Holds the bearing that locates a cart wheel sideways. Distances run along the axle from the girder's middle, outward through the web.
- The web lies from 95 to 110 mm, with a 186 mm hole that is open below. The housing may shift 3 mm in it for alignment.
- Six M12 countersunk screws hold it, at 20, 60 and 100° each side of the top on a 230 mm circle, and two 16 mm pins at 40°. The screws pass 18 mm holes in the web into a loose tapped plate behind it, from 80 to 95 mm, with a 182 mm mouth round the spigot.
- Bearing: 130 mm outside, 82 to 113. It pushes outward with 9.5 kN and carries 58 kN.
- A seal cover with a 3 mm spigot closes the wheel side. Four M10 countersunk screws, on 155 mm at 45°, reach it from outside.
- The far end takes a 90 × 8 seal or cap; an 86 mm sleeve turns behind it.
- A grease elbow, M8 × 1, sits at the top, 54 mm off the axis.
- 240 a year.

A thick ring with a flange, at 240 a year, suits a ductile iron casting with turned seats. The 180 mm spigot leaves 3 mm of shift in the web's hole. Its 25 mm wall has room for the long M10 screws.

The bearing's middle, at 97.5 mm, falls within the web's thickness, so its 58 kN hardly tilts the housing. A 270 × 12 mm flange carries the screws and pins.

The sideways push needs a solid stop, so the bore ends in a floor at 113 mm. A relief of 120 mm behind it, 5 deep, leaves only the outer ring bearing on the floor. The spigot's face lies at 78.9, which gives the bearing 0.1 mm of play under the cover.

The grease port opens into that relief, so fresh grease enters behind the bearing. A 190 mm boss, out to 134 mm, gives depth for the end seal and the screw heads.

CAD program (OpenSCAD, mm):

```openscad
// Inner housing.

$fn = 96;
ROUND = 360;  // facets of the large turned faces
eps = 0.01;

GIRDER_W = 220;
CLEAR = [[3, 3.4], [4, 4.5], [5, 5.5], [6, 6.6], [8, 9], [10, 11], [12, 13.5], [16, 17.5]];
SUNK_HEAD = [[5, 11.2], [10, 22.4], [12, 26.88]];  // ISO 10642
LEAD_IN = 1;
// spherical roller bearing 22215
BEARING_OD = 130;
BEARING_W = 31;
BEARING_AT = 82;
BEARING_PLAY = 0.1;
DRIVE_SEAL = [75, 90, 8];
SHOULDER_L = 5;
RELIEF_D = 120;
FLANGE_D = 270;
FLANGE_T = 12;
SPIGOT_D = 180;
BOSS_BORE = 88;
INNER_BOSS_D = 190;
INNER_BOSS_H = 12;
HOUSING_PCD = 230;
HOUSING_SCREW = 12;
SCREW_ANGLES = [20, 60, 100];
HOUSING_PIN = [16, 26, 3];
PIN_ANGLE = 40;
SEAL_SPIGOT = 3;
// reached from outside, through the housing
SEAL_SCREW = 10;
SEAL_SCREWS = 4;
SEAL_PCD = 155;
PORT_D = 8;
PORT_R = 54;
BEARING_END = BEARING_AT + BEARING_W;
INNER_AT = BEARING_AT - SEAL_SPIGOT - BEARING_PLAY;
FLANGE_AT = GIRDER_W / 2;
FLANGE_END = FLANGE_AT + FLANGE_T;
INNER_BOSS_END = FLANGE_END + INNER_BOSS_H;
EDGE_BREAK = 0.5;  // chamfer at the mouths of the pin holes

module ring_of(pcd, count, start = 0) {
    for (n = [0 : count - 1])
        rotate(start + 360 * n / count) translate([pcd / 2, 0, 0]) children();
}

// Places on a housing's pitch circle, each side of its top at +x.
module each_side(angles) {
    for (side = [-1, 1], angle = angles)
        rotate(side * angle) translate([HOUSING_PCD / 2, 0, 0]) children();
}

// A hole down from z = 0, with a 90 degree countersink at its mouth.
module sunk_hole(d, head_d, depth) {
    rotate_extrude()
        polygon([
            [0, -depth - eps],
            [d / 2, -depth - eps],
            [d / 2, -(head_d - d) / 2],
            [head_d / 2 + eps, eps],
            [0, eps]
        ]);
}

module countersunk(d, depth) {
    sunk_hole(lookup(d, CLEAR), lookup(d, SUNK_HEAD), depth);
}

// z = 0 is the middle of the girder, and x points up.
module flanged_housing(face, floor_at, boss_d, end) {
    difference() {
        rotate_extrude($fn = ROUND)
            polygon([
                // outside, from the face up
                [BEARING_OD / 2 + LEAD_IN, face],
                [SPIGOT_D / 2 - LEAD_IN, face],
                [SPIGOT_D / 2, face + LEAD_IN],
                [SPIGOT_D / 2, FLANGE_AT],
                [FLANGE_D / 2, FLANGE_AT],
                [FLANGE_D / 2, FLANGE_END - LEAD_IN],
                [FLANGE_D / 2 - LEAD_IN, FLANGE_END],
                [boss_d / 2, FLANGE_END],
                [boss_d / 2, end - LEAD_IN],
                [boss_d / 2 - LEAD_IN, end],
                // seal seat, boss bore and bearing seat, from the end down
                [DRIVE_SEAL[1] / 2 + LEAD_IN / 2, end],
                [DRIVE_SEAL[1] / 2, end - LEAD_IN / 2],
                [DRIVE_SEAL[1] / 2, end - DRIVE_SEAL[2]],
                [BOSS_BORE / 2, end - DRIVE_SEAL[2]],
                [BOSS_BORE / 2, floor_at],
                [BEARING_OD / 2, floor_at],
                [BEARING_OD / 2, face + LEAD_IN]
            ]);
        translate([0, 0, FLANGE_END]) {
            each_side(SCREW_ANGLES)
                countersunk(HOUSING_SCREW, FLANGE_T);
            each_side([PIN_ANGLE])
                sunk_hole(HOUSING_PIN[0], HOUSING_PIN[0] + 2 * EDGE_BREAK, FLANGE_T);
        }
    }
}

difference() {
    flanged_housing(INNER_AT, BEARING_END, INNER_BOSS_D, INNER_BOSS_END);
    cylinder(d = RELIEF_D, h = BEARING_END + SHOULDER_L, $fn = ROUND);
    translate([0, 0, INNER_BOSS_END])
        ring_of(SEAL_PCD, SEAL_SCREWS, 45)
            countersunk(SEAL_SCREW, INNER_BOSS_END - INNER_AT);
    translate([PORT_R, 0, 0])
        cylinder(d = PORT_D, h = INNER_BOSS_END + eps);
}
```
